People reach the instruments in our outdoor robot through an opening in its top. You're designing the lid.

Distances run rearward from the hinge pins' axis, along the shell. The opening is 240 wide and reaches from 30 to 140. The shell there is 3 thick and flat over 292 wide and back to 162. A foam seal round the opening keeps lid and shell 4 apart and pushes with about 60 N in all. Two friction hinges, 0.5 N m each, are centred 85 either side of the middle; their leaves lie on the lid, with countersunk M4 holes 12.5 behind the axis and 25 apart. Two quarter-turn latches have a 16 mm barrel with flats 13.5 apart, a cam reaching 30, and a grip of 9 from the lid's face to the cam.

The lid must stay where it is left. Rain and sun; five a year.

The latches settle the thickness: 9 of grip, less 3 of shell and 4 of seal, leaves 2 mm. A flat sheet of 5052-H32, laser-cut and anodised, does the job.

It is 276 wide and runs from 1 to 158 behind the hinge axis, so it laps the opening by 18 at the sides and rear and stays on the flat of the shell. Corners have a 12 mm radius, and the edges are broken for the hand.

The latch holes lie 119 back, so the cams reach 149, 9 past the opening's edge. Flats in the holes stop the barrels from turning. Between the latches, 170 apart, the seal lifts the edge by about half a millimetre.

The sheet weighs 0.23 kg, and with the latches asks about 0.25 N m of the hinges, which hold 1. Their screws go into nuts pressed into four 5.4 holes, as 2 mm is too thin for threads.

CAD program (CadQuery, mm):

```python
"""Hatch."""

import cadquery as cq

HATCH_W = 276
HATCH_L = 158
HATCH_T = 2
HATCH_R = 12
HINGE_X = 85
HINGE_GAP = 1
HINGE_PITCH = 25
LATCH_X = 85
LATCH_V = 119
LATCH_D = 16
LATCH_FLAT = 13.5
CLINCH_HOLE = {3: 4.2, 4: 5.4, 5: 6.4}
HINGE_HOLES = [s * HINGE_X + h * HINGE_PITCH / 2 for s in (1, -1) for h in (1, -1)]


def latch_hole():
    double_d = cq.Workplane("XY").circle(LATCH_D / 2 + 0.15).extrude(HATCH_T)
    flats = cq.Workplane("XY").rect(LATCH_FLAT + 0.3, 2 * LATCH_D).extrude(HATCH_T)
    return double_d.intersect(flats)


hatch = (
    cq.Workplane("XY", origin=(0, HINGE_GAP, 0))
    .box(HATCH_W, HATCH_L - HINGE_GAP, HATCH_T, centered=(True, False, False))
    .edges("|Z")
    .fillet(HATCH_R)
    .faces(">Z")
    .workplane(origin=(0, 0, 0))
    .pushPoints([(x, HINGE_PITCH / 2) for x in HINGE_HOLES])
    .hole(CLINCH_HOLE[4])
)
for x in (LATCH_X, -LATCH_X):
    hatch = hatch.cut(latch_hole().translate((x, LATCH_V, 0)))

result = hatch
```
